At the nose of a driverless indoor cart hangs a safety scanner, and its underside needs a bumper. All heights are from the floor, and widths are from the scanner's centre line. The guard bolts to the cart's flat front plate, which has M5 clinch nuts at ±85, 52 mm up. The scanner's lower end is 78 mm across, centred 58 mm ahead of the plate, and reaches down to 46 mm. Its beam needs everything above 64 mm clear, and nothing may hang below 30 mm or reach more than 135 mm ahead of the plate. When the cart noses into something, it pushes with up to 356 N on the middle of the guard. Output is 250 carts a year, with one guard each.

A hat-shaped strip does this in one piece: two feet on the plate, two sides and a front. It is laser-cut and bent from S235 and stands from 40 to 64 mm, just under the beam.

The push sets the thickness. Across the front, 356 N over 131 mm gives 11.7 N m. A strip 24 mm high and 5 mm thick has a section modulus of 100 mm³, so it sees 117 MPa. In 3 mm sheet it would be about 330 MPa, and the front would bend in.

The guard is 136 mm wide and reaches 122 mm ahead, so its inner face stays 20 mm clear of the scanner. The feet run out to ±97 with one 6.5 mm hole each, loose enough to centre the guard.

The part in build123d (millimetres):

```python
"""Lower guard."""

from build123d import *

STRIP_T = 5
GUARD_REACH = 122
GUARD_W = 136
GUARD_Z = 40
BEAM_GAP = (64, 104)
LOWER_GUARD_SCREWS, UPPER_GUARD_SCREWS = ([(x, z) for x in (-85, 85) for z in heights] for heights in ((52,), (122, 172)))


def level(z):
    """Sketch plane x, y at a height; it looks up."""
    return Plane.XY.offset(z)


def across(y):
    """Sketch plane x, z; it looks to the rear."""
    return Plane.XZ.offset(-y)


def outline(corners, radius=0):
    """A polygon with rounded corners; a third number is that corner's own radius."""
    with BuildSketch() as sketch:
        with BuildLine():
            Polyline([c[:2] for c in corners], close=True)
        make_face()
        radii = [c[2] if len(c) > 2 else radius for c in corners]
        for r in sorted(set(radii) - {0}):
            spots = [Vector(c[:2]) for c, own in zip(corners, radii) if own == r]
            fillet([v for v in sketch.vertices() if any((Vector(v) - s).length < 1e-4 for s in spots)], r)
    return sketch.sketch


def discs(spots, diameter):
    with BuildSketch() as sketch:
        with Locations(*spots):
            Circle(diameter / 2)
    return sketch.sketch


def folded(face, t):
    """Section of bent sheet: one face runs through the given corners, and the metal lies to its left."""
    spots = [Vector(p) for p in face]
    ways = [(b - a).normalized() for a, b in zip(spots, spots[1:])]
    lefts = [Vector(-w.Y, w.X) for w in ways]
    mitres = [lefts[0], *((a + b) / (1 + a.dot(b)) for a, b in zip(lefts, lefts[1:])), lefts[-1]]
    radii = [(0, 0), *((2 * t, t) if a.cross(b).Z > 0 else (t, 2 * t) for a, b in zip(ways, ways[1:])), (0, 0)]
    near = [(p.X, p.Y, r[0]) for p, r in zip(spots, radii)]
    far = [(p.X + m.X * t, p.Y + m.Y * t, r[1]) for p, m, r in zip(spots, mitres, radii)]
    return outline(near + far[::-1])


def pad(plane, shape, height, mode=Mode.ADD):
    """Extrudes a shape from a plane, along the way it looks."""
    with BuildSketch(plane) as sketch:
        add(shape)
    extrude(sketch.sketch, amount=height, dir=plane.z_dir, mode=mode)


def cut(plane, shape, depth):
    """Cuts a shape in behind a plane."""
    pad(plane, shape, -depth, Mode.SUBTRACT)


def holes(plane, spots, diameter, depth):
    cut(plane, discs(spots, diameter), depth)


bottom = GUARD_Z
top = BEAM_GAP[0]
t = STRIP_T
fixings = LOWER_GUARD_SCREWS

half, foot = GUARD_W / 2, fixings[-1][0] + 12
with BuildPart() as part:
    pad(level(bottom), folded([(foot, t), (half, t), (half, GUARD_REACH), (-half, GUARD_REACH), (-half, t), (-foot, t)], t), top - bottom)
    holes(across(0), fixings, 6.5, t)

result = part.part
```
